The part carries two friction linings in a motor brake and passes their torque to the shaft. It must slide freely along its hub, because it is clamped from one side.

Datum: the fixed braking face, on the shaft axis.

- Hub: involute spline, 34 teeth, module 1.25, 20°, tips Ø45, full teeth from 1.5 to 12 mm off the datum.
- Linings: flat rings, Ø72 to Ø114 and 3 thick, one on each side; the first rubs on the datum face.
- Fixed washers stand around it, reaching in to radius 58.5.

Torque is 30 Nm in either direction, at up to about 1,500 rpm. The linings run dry and shed dust. We build 4,000 brakes a year.

A flat ring does this job, so it is laser cut from S235 plate and the spline is broached. Black phosphate protects it and gives the lining adhesive a key.

The outside is Ø114, as the linings are, which leaves 1.5 mm to the fixed washers.

Thickness follows from the teeth. At the 21.25 mm pitch radius 30 Nm is 1,412 N. On 34 teeth, 6 long and overlapping the hub's by 2.25, that makes about 3 MPa, low enough for mild steel that slides and rattles. With a 3 mm lining in front the disc sits from 3 to 9 mm, wholly on full teeth when new.

The spline has 0.15 mm of play at the pitch circle so that the disc floats.

The model, in build123d:

```python
"""Friction disc; z = 0 is its face under the first lining, 3 mm off the datum when new."""

from math import acos, cos, pi, radians, sin, tan
from build123d import *

SPLINES = 34
SPLINE_MODULE = 1.25
SPLINE_PLAY = 0.15
SPLINE_R = SPLINES * SPLINE_MODULE / 2
DISC_D = 114
DISC_T = 6


def spline_flanks(foot, tip, play):
    """Foot, middle and tip of each involute flank, in order round the axis."""
    def point_at(r, tooth, side):
        angle = radians(20)
        roll = acos(min(SPLINE_R * cos(angle) / r, 1))
        half = pi / SPLINES / 2 + play / SPLINE_R / 2 + tan(angle) - angle - tan(roll) + roll
        turn = 2 * pi * tooth / SPLINES + side * half
        return r * cos(turn), r * sin(turn)

    return [[point_at(r, tooth, side) for r in (tip, SPLINE_R, foot)[::side]] for tooth in range(SPLINES) for side in (-1, 1)]


def spline(flanks):
    with BuildSketch() as sketch:
        with BuildLine():
            for flank, following in zip(flanks, [*flanks[1:], flanks[0]]):
                ThreePointArc(*flank)
                Line(flank[-1], following[0])
        make_face()
    return sketch.sketch


HUB_R = SPLINE_R + SPLINE_MODULE
DISC_FLANKS = spline_flanks(SPLINE_R - 0.8 * SPLINE_MODULE, HUB_R + 0.3, SPLINE_PLAY)

bore = spline(DISC_FLANKS)
with BuildPart() as part:
    with BuildSketch():
        Circle(DISC_D / 2)
        add(bore, mode=Mode.SUBTRACT)
    extrude(amount=DISC_T)

result = part.part
```
